The last gear of a robot vacuum cleaner's wheel drive must carry the wheel itself. Positions are along its axis, z outboard, from the back of the gearbox.

- Driven by a PA6 pinion: 12 teeth, module 0.6, 20°, shift +0.3, axis 15.6 mm away, teeth at z 7.2 to 13.4. Ratio 12:40.
- A neighbouring gear's teeth come within 4.4 mm of this axis at z 2.7 to 7.2.
- Ball bearing 686 (6 × 13 × 5) at z −3.5 to 1.5, and a plain 7.2 mm hole at z 14 to 16.
- Wheel hub: socket of 6 mm with two flats 4.6 apart, z −4.8 to −13.6. An ST2.2 screw enters from the wheel's side.
- Wheel load 16 N at z −10.5; torque 0.4 N m at stall; 80 rpm.
- 600,000 a year.

Gear and shaft are one acetal moulding, which saves a joint that would have to carry 0.4 N m. Acetal also runs well in the plain hole and against the PA6 pinion.

The 40 teeth are 5.5 mm wide, with a shift of −0.3 to match the pinion. The wheel is dished to a 2 mm web, so rim and web cool at a similar rate.

Beside the neighbouring gear the shaft is 8 mm thick, 0.4 mm clear of its teeth. It steps down to a 6.04 mm seat that grips the bearing. The wheel's 16 N acts 9.5 mm from the bearing's middle: 152 N mm, about 8 MPa of bending in the seat. At stall the 0.4 N m adds 11 MPa of shear there, about 20 MPa combined. Where the flats begin, 16 MPa of shear and 6 MPa of bending make about 28 MPa, under half of the 60 MPa or so at which acetal yields.

The end has two flats, 4.6 mm apart and lightly drafted, and a 1.7 mm pilot for the screw. At the other end a 7 mm journal runs in the cover with 0.2 mm of play. A 4 mm core from that side keeps the long shaft from being a solid, sinking lump.

The model, in FreeCAD:

```python
"""Output gear. One moulding with the wheel's shaft, which has two flats."""

import math
import FreeCAD as App
import Part
from FreeCAD import Vector

DRAFT, PIN_DRAFT = 0.7, 0.55
THIN = 2.0  # the gear's web, and the gearbox cover that the journal runs in
PRESS, SEAT_L = 0.04, 3.6  # interference of bearings in their seats, and the length that grips
SMALL_PILOT = 1.7
GEAR_SHIFT = 0.3
BACKLASH = 0.1
STAGES = [(0.5, 30), (0.6, 30), (0.6, 36), (0.6, 40)]  # module and teeth of each wheel, 62.5:1 in all; spur first stage
CASE_H = 14
GEAR_Z = (2.7, 13.4)
GEAR_BACK = 7.9
SHAFT_D, SHAFT_FLATS, SHAFT_END, WHEEL_BEARING_Z = 6, 4.6, -13, -3.5  # 686 bearing


def lean(height, draft=DRAFT):
    return abs(height) * math.tan(math.radians(draft))


def polar(radius, angle):
    return Vector(radius * math.cos(math.radians(angle)), radius * math.sin(math.radians(angle)), 0)


def rect(x, y, z):
    """A closed wire at height z, reaching x and y each way from the axis."""
    return Part.makePolygon([Vector(-x, -y, z), Vector(x, -y, z), Vector(x, y, z), Vector(-x, y, z), Vector(-x, -y, z)])


def block(x, y, z0, z1, draft=DRAFT):
    """The rectangle at z0, drawn to z1; it narrows on the way."""
    inset = lean(z1 - z0, draft)
    return Part.makeLoft([rect(x, y, z0), rect(x - inset, y - inset, z1)], True, True)


def cone(x, y, d, z0, z1, draft=DRAFT):
    """A round feature of diameter d at z0, drawn to z1; it narrows on the way, or widens with a negative draft."""
    base, way = Vector(x, y, z0), Vector(0, 0, z1 - z0)
    if not draft:
        return Part.makeCylinder(d / 2, abs(z1 - z0), base, way)
    return Part.makeCone(d / 2, d / 2 - lean(z1 - z0, draft), abs(z1 - z0), base, way)


def lead_in(x, y, d, z, way, size=0.4):
    """A 45 degree mouth for a hole of diameter d that runs from z toward way."""
    return cone(x, y, d + 2 * size, z, z + way * (size + 0.1), 45)


def pilot(x, y, z0, z1, d):
    """A cored hole for a tapping screw that enters at z0."""
    return cone(x, y, d, z0, z1, PIN_DRAFT).fuse(lead_in(x, y, d, z0, math.copysign(1, z1 - z0), 0.3))


def gear_face(module, teeth, shift, turn=0):
    """An involute spur gear of 20 degrees, with a tooth on the x axis."""
    pressure = math.radians(20)
    pitch = module * teeth / 2
    base, root, tip = pitch * math.cos(pressure), pitch - module * (1.25 - shift), pitch + module * (0.95 + shift)
    involute = lambda a: math.tan(a) - a
    half = lambda r: math.degrees((math.pi / 2 + 2 * shift * math.tan(pressure) - BACKLASH / 2 / module) / teeth + involute(pressure) - involute(math.acos(min(base / r, 1))))
    start, edges = max(base, root), []
    for k in range(teeth):
        middle = turn + 360 * k / teeth
        rise = [polar(r, middle - half(r)) for r in (start, (start + tip) / 2, tip)]
        fall = [polar(r, middle + half(r)) for r in (tip, (start + tip) / 2, start)]
        foot, heel = polar(root, middle - half(root)), polar(root, middle + half(root))
        if start > root:
            edges.append(Part.makeLine(foot, rise[0]))
        edges.append(Part.Arc(*rise).toShape())
        edges.append(Part.makeLine(rise[-1], fall[0]))
        edges.append(Part.Arc(*fall).toShape())
        if start > root:
            edges.append(Part.makeLine(fall[-1], heel))
        edges.append(Part.makeLine(heel, polar(root, middle + 360 / teeth - half(root))))
    return Part.Face(Part.Wire(edges))


def gear_wheel(stage, free, z1, hub=5.4):
    """The large wheel of a stage, dished on its free face."""
    module, teeth = STAGES[stage]
    wheel = gear_face(module, teeth, -GEAR_SHIFT, 180 / teeth).extrude(Vector(0, 0, abs(z1 - free)))
    wheel.translate(Vector(0, 0, min(free, z1)))
    web = z1 - math.copysign(THIN, z1 - free)
    return wheel.cut(cone(0, 0, module * (teeth - 3.1) - 3, free, web).cut(cone(0, 0, hub, free, web, -DRAFT)))


OUTPUT_JOURNAL = 7

shoulder = WHEEL_BEARING_Z + 5
gear = gear_wheel(3, GEAR_Z[1], GEAR_BACK, 8.4)

# turned so that the seam of the cone falls on a flat
shaft = cone(0, 0, SHAFT_D - 0.1, WHEEL_BEARING_Z - 1, SHAFT_END).rotated(Vector(0, 0, 0), Vector(0, 0, 1), 90)
shaft = shaft.common(block(4, SHAFT_FLATS / 2, WHEEL_BEARING_Z - 1, SHAFT_END))

gear = gear.multiFuse([
    cone(0, 0, 8, GEAR_BACK, shoulder),
    cone(0, 0, SHAFT_D + PRESS, shoulder, shoulder - SEAT_L, 0),
    cone(0, 0, SHAFT_D, shoulder - SEAT_L, WHEEL_BEARING_Z - 1),
    cone(0, 0, OUTPUT_JOURNAL, GEAR_Z[1], CASE_H + THIN, 0),
    shaft,
]).removeSplitter()
gear = gear.cut(cone(0, 0, 4, CASE_H + THIN, shoulder - 2))
gear = gear.cut(pilot(0, 0, SHAFT_END, shoulder - 2, SMALL_PILOT))

result = gear.removeSplitter()
Part.show(result)
```
